Please design the heat insulation under the reader's warm chamber. A 40 W foil heater is stuck to the underside of the floor plate, and without cover much of its heat would go down into the plinth. The chamber runs at 37 °C, the room is at 20 °C, and the foil itself may reach 55 °C.

From the plate's centre, x right and y back, the foil covers x −133 to 162 and y −178 to 178 mm. It leaves out a bay at x −133 to −55, y 90 to 120, where its leads come off and run to the left, tied to the plate. A drain elbow 16 mm across comes down through it at (25, −78).

The nearest thing below is the top edge of a partition, 7 mm under the foil. The piece carries no load and has to stay up by itself. One goes into each reader, 200 a year.

Foam is light enough to hang from the foil by adhesive, and a flat sheet can be die cut in one stroke. It follows the foil's outline, because any bare patch of heater would warm the plinth.

Thickness decides the loss. The sheet covers about 0.102 m², and such foam conducts about 0.04 W/mK. At 6 mm that makes 0.006 / 0.04 = 0.15 m²K/W, and the air under it adds about 0.1. The foam lies on the foil, so the foil's own temperature counts: at 55 °C in a room at 20 °C the loss is 0.102 × 35 / 0.25 = 14 W, and with the foil near 37 °C it is 7 W. At 3 mm it would be 20 W and 10 W, and the first is half of what the heater gives. More than 7 mm would press on the partition, so I stay at 6 mm and keep 1 mm clear.

The bay, 30 mm wide, is left open to the left edge. Leads trapped under the foam would hold it off the foil. An 18 mm hole passes the drain elbow with 1 mm all round.

The part in FreeCAD (millimetres):

```python
"""Floor insulation."""

import FreeCAD as App
import Part
from FreeCAD import Vector

FOAM_T = 6
FLOOR_BLANKET = ((-133, 162), (-178, 178))
FLOOR_BAY = ((-150, -55), (90, 120))
HEAD_AT = (25, -78)


def patch(x, y, radius, thickness):
    box = Part.makeBox(x[1] - x[0], y[1] - y[0], thickness, Vector(x[0], y[0], -thickness))
    # The upright edges are the ones centred at mid-thickness
    corners = [e for e in box.Edges if abs(e.CenterOfMass.z + thickness / 2) < 1e-6]
    return box.makeFillet(radius, corners)


thickness = FOAM_T

sheet = patch(*FLOOR_BLANKET, 5, thickness)
sheet = sheet.cut(patch(*FLOOR_BAY, 5, thickness))
sheet = sheet.cut(Part.makeCylinder(9, thickness, Vector(*HEAD_AT, -thickness)))

result = sheet.removeSplitter()
Part.show(result)
```
